The toy's gun is a lamp in its nose. This piece frames the lamp, holds its optics in line and fills the opening in the hull around them. Datum: the optical axis, x across, y up, z forward, in mm.

- Reflector: 20.4 across, with its front at z = 8. A flange on it, 21.4 across, has its front face at z = 5.55. It goes in from behind.
- Circuit board: 35 x 19, with its front face at z = -5.5 and 2 mm holes at x = ±12.9, y = 0. It keeps the reflector from sliding back. It is 1.2 thick, and two thread-forming screws, 1.7 x 5, hold it from behind.
- Chassis: the bow wall begins at z = -1.6. It has a notch, open at the top, with its floor at y = -11.5 and x = ±15 wide.
- Hull shell: it comes down last. Its cheeks stand at x = ±15.8 and end at z = 0.3; its hood passes at y = 14.7 in the middle.

No gap may show. Volume: 100,000 yearly.

A coloured frame with no gap and no visible fastening leads to one ABS moulding that the other pieces trap. Two small feet rest on the floor of the chassis notch, and the hood closes over the top, so it needs no screws to the hull.

A flange 1.5 mm thick and 38 wide lies behind the cheeks and hides the opening's edges. From it a dome narrows from 30.8 x 26.6 mm to a round ring of 23 at z = 8. Seven ribs decorate it. Solid down to the bore, the dome would be 4.5 mm thick at its sides, three times the flange, and its coloured face would show sink marks there. So the sides are hollowed from behind, above and below each screw boss, as far as z = 4. That leaves about 2 mm under the face, and a full ring round the reflector's flange. No hollow can reach the plastic straight ahead of a boss, so the screw holes run on to z = 2, though the screws end at z = -1.7. A spot about 3.3 mm thick remains ahead of each hole and may still sink a little; the first mouldings must be looked at there.

The bore is wide at the back and steps down to 20.6 mm at z = 5.6. The reflector's flange stops against this step, which sets its depth. Two bosses, 3.7 mm across, reach back to z = -5.5 through the notch. They take the board's screws, and the board shuts the optics in. All this draws along the axis, so the mould needs no slides.

CAD program (CadQuery, mm):

```python
"""Nose bezel."""

import math
import cadquery as cq

WALL = 1.5
DRAFT = 1  # degrees
TRIM_PILOT = 1.35
TRIM_BOSS = 3.7
NOSE_LENGTH = 8
NOSE_R = 11.5
REFLECTOR_R = 10.2
DOME = [(0, 15.4, 13.3), (4, 14.1, 12.8), (NOSE_LENGTH, NOSE_R, NOSE_R)]  # z, half width, half height
NOSE_FLANGE = [(14.5, -14), (19, -11), (19, 8.8), (15.3, 9.6), (11, 12), (5.5, 13.6), (0, 14.2)]
DOME_RIBS = (20, 55, 90, 125, 160, 255, 285)
HOLLOW = [(-2, 14, 11.5), (4, 12.1, 10.8)]  # z, half width, half height; leaves 2 under the dome's face
HOLLOW_Y = (2, 9.8)  # from beside the screw bosses to just short of the feet
NOSE_BACK = -5.5
NOSE_SCREW_Y = 12.9


def tan(degrees):
    return math.tan(math.radians(degrees))


def post(x, y, z0, z1, d, draft=DRAFT):
    """A boss or a hole, d across at z0, narrowing toward z1 by the draft."""
    height = z1 - z0
    return cq.Workplane(obj=cq.Solid.makeCone(d / 2, d / 2 - height * tan(draft), height, cq.Vector(x, y, z0)))


def oval(sections):
    """A solid through ellipses, each given as z, half width, half height."""
    wires = [
        cq.Wire.makeEllipse(w, h, cq.Vector(0, 0, z), cq.Vector(0, 0, 1), cq.Vector(1, 0, 0))
        for z, w, h in sections
    ]
    return cq.Workplane(obj=cq.Solid.makeLoft(wires))


bezel = oval([(z, w, h - 0.01) for z, w, h in DOME])

flange = (
    cq.Workplane("XY")
    .polyline(NOSE_FLANGE + [(-x, y) for x, y in NOSE_FLANGE[-2::-1]])
    .close()
    .extrude(-WALL)
)
bezel = bezel.union(flange)

rib_slab = cq.Workplane("XY").center(10, 0).rect(20, 1.2).extrude(8, taper=DRAFT)
for angle in DOME_RIBS:
    w, h = DOME[1][1:]
    r = w * h / math.hypot(h * math.cos(math.radians(angle)), w * math.sin(math.radians(angle)))
    rib = (
        cq.Workplane("XZ")
        .polyline([(11, 0), (r + 1.15, 0), (r + 1, 4.8), (r, 5.8), (11, 5.8)])
        .close()
        .extrude(2, both=True)
        .intersect(rib_slab)
        .rotate((0, 0, 0), (0, 0, 1), angle)
    )
    bezel = bezel.union(rib)

for side in (-1, 1):
    bezel = bezel.union(post(side * NOSE_SCREW_Y, 0, NOSE_BACK, -1, TRIM_BOSS, -DRAFT))

feet = (
    cq.Workplane("XY", origin=(0, 0, -1))
    .pushPoints([(-6, -10.75), (6, -10.75)])
    .rect(4, 1.5)
    .extrude(-2.5)
)
bezel = bezel.union(feet)  # rests in the chassis

reflector = (
    cq.Workplane("XZ")
    .polyline([
        (0, -4),
        (REFLECTOR_R + 0.7, -4),
        (REFLECTOR_R + 0.6, 5.6),
        (REFLECTOR_R + 0.1, 5.6),
        (REFLECTOR_R + 0.1, 9),
        (0, 9),
    ])
    .close()
    .revolve(360, (0, 0, 0), (0, 1, 0))
)
bezel = bezel.cut(reflector)

for side in (-1, 1):
    band = (
        cq.Workplane("XY", origin=(0, side * sum(HOLLOW_Y) / 2, -3))
        .rect(40, HOLLOW_Y[1] - HOLLOW_Y[0])
        .extrude(8, taper=DRAFT)
    )
    bezel = bezel.cut(oval(HOLLOW).intersect(band))  # against sink marks

for side in (-1, 1):
    # deeper than the screws, to core the dome ahead of the bosses
    bezel = bezel.cut(post(side * NOSE_SCREW_Y, 0, NOSE_BACK, 2, TRIM_PILOT, 0.5))

result = bezel
```
